This part closes an ISO-K63 vacuum port and carries a central tube, 26.5 mm outside and 22.5 mm inside, whose end stands 12.5 mm above this part's own seal face and must be joined to it permanently, gas-tight and without crevices. Measured from that seal face, it is 95 mm across and 12 mm thick, takes a centring ring in a recess 70 mm across and 4.5 mm deep, gives claws at least 1.5 mm of hold in its back between 80 and 90 mm across, and holds a 3 mm wire ring round its rim at 5 mm height. It sees 1 bar, −20 to 150 °C and 200 N sideways on the tube 48.5 mm up; 1,000 a year are made in a shop without face-grooving tools.

The joint must leave no crevice, so the tube is butt welded through its wall. I use 304L, whose low carbon content suits welding.

A seat 26.6 mm across gives the tube 0.1 mm play. The lip round it rises 0.7 mm and thins to 0.3 mm at the top, so it centres the tube and then melts into the weld.

The recess leaves a 7.5 mm web. The side load puts about 8.05 N m into it, at most 6 × 8,050 / (π × 13.25 × 7.5²) = 21 MPa, well below yield.

The claw groove is 2 mm deep. Its 5 mm width admits a 2.5 mm boring bar in place of a face-grooving tool. The wire groove has a 1.5 mm radius and stays outside the claws' load path.

The back is turned first from a sawn slug. The seal face and recess are cut last, so no jaw marks them. The bore steps from 22.5 to 22.2 mm near the recess.

CAD program (CadQuery, mm):

```python
"""ISO-K flange. Seal face on z = 0: Ra 0.8 or finer, with circular tool marks only."""

import cadquery as cq

BORE_D = 22.5
CORNER_R = 0.4  # at the floors of the centring recess and the claw groove
EDGE_BREAK = 0.2
ISO_D = 95
ISO_T = 12
ISO_CHAMFER = 0.5
ISO_RECESS_D = 70  # takes the ISO63 centring ring
ISO_RECESS_DEPTH = 4.5
CLAW_OUTER_D = 90  # groove for the claw clamps
CLAW_INNER_D = 80
CLAW_DEPTH = 2
RING_GROOVE_R = 1.5  # takes the retaining ring of a rotatable ISO-F collar
RING_GROOVE_Z = 5
THROAT_D = 22.2  # a fine step low in the bore
THROAT_Z = 7
THROAT_STEP = (BORE_D - THROAT_D) / 2
SEAT_D = 26.6
SEAT_Z = 12.5  # above the back face, so that the weld takes in the whole seat
SEAT_R = 0.2
BEAD_D = 29
BEAD_H = 1.2
BEAD_R = 1.6
BEAD_TOP_D = 27.2


def circles(piece, z, *diameters):
    """The round edges of these diameters at height z."""
    return piece.edges("%CIRCLE").filter(
        lambda e: abs(e.Center().z - z) < 0.01 and any(abs(2 * e.radius() - d) < 0.01 for d in diameters)
    )


flange = cq.Workplane("XY").circle(ISO_D / 2).extrude(ISO_T).edges("%CIRCLE").chamfer(ISO_CHAMFER)

# Claw groove
flange = (
    flange.faces(">Z").workplane()
    .circle(CLAW_OUTER_D / 2).circle(CLAW_INNER_D / 2)
    .cutBlind(-CLAW_DEPTH)
)
flange = circles(flange, ISO_T - CLAW_DEPTH, CLAW_INNER_D, CLAW_OUTER_D).fillet(CORNER_R)
flange = circles(flange, ISO_T, CLAW_INNER_D, CLAW_OUTER_D).chamfer(EDGE_BREAK)

# Retaining ring groove
ring_groove = (
    cq.Workplane("XZ")
    .moveTo(ISO_D / 2, RING_GROOVE_Z).circle(RING_GROOVE_R)
    .revolve(360, (0, 0, 0), (0, 1, 0))
)
flange = flange.cut(ring_groove)
for side in (-1, 1):
    flange = circles(flange, RING_GROOVE_Z + side * RING_GROOVE_R, ISO_D).chamfer(EDGE_BREAK)

# Weld lip
toe, crown = (BEAD_D / 2, ISO_T), (BEAD_TOP_D / 2, ISO_T + BEAD_H)
lip = (
    cq.Workplane("XZ")
    .moveTo(*crown)
    .radiusArc(toe, BEAD_R)
    .lineTo(0, ISO_T)
    .lineTo(0, ISO_T + BEAD_H)
    .close()
    .revolve(360, (0, 0, 0), (0, 1, 0))
)
flange = flange.union(lip)

# Throat, bore and seat
flange = flange.faces(">Z").workplane().cboreHole(THROAT_D, SEAT_D, ISO_T + BEAD_H - SEAT_Z)
bore = (
    cq.Workplane("XZ")
    .moveTo(0, THROAT_Z)
    .lineTo(THROAT_D / 2, THROAT_Z)
    .lineTo(BORE_D / 2, THROAT_Z + THROAT_STEP)
    .lineTo(BORE_D / 2, SEAT_Z)
    .lineTo(0, SEAT_Z)
    .close()
    .revolve(360, (0, 0, 0), (0, 1, 0))
)
flange = flange.cut(bore)
flange = circles(flange, SEAT_Z, SEAT_D).fillet(SEAT_R)

# Centring recess
flange = flange.cut(cq.Workplane("XY").circle(ISO_RECESS_D / 2).extrude(ISO_RECESS_DEPTH))
flange = circles(flange, ISO_RECESS_DEPTH, ISO_RECESS_D).fillet(CORNER_R)
flange = circles(flange, 0, ISO_RECESS_D).chamfer(ISO_CHAMFER)
flange = circles(flange, ISO_RECESS_DEPTH, THROAT_D).chamfer(ISO_CHAMFER)

result = flange
```
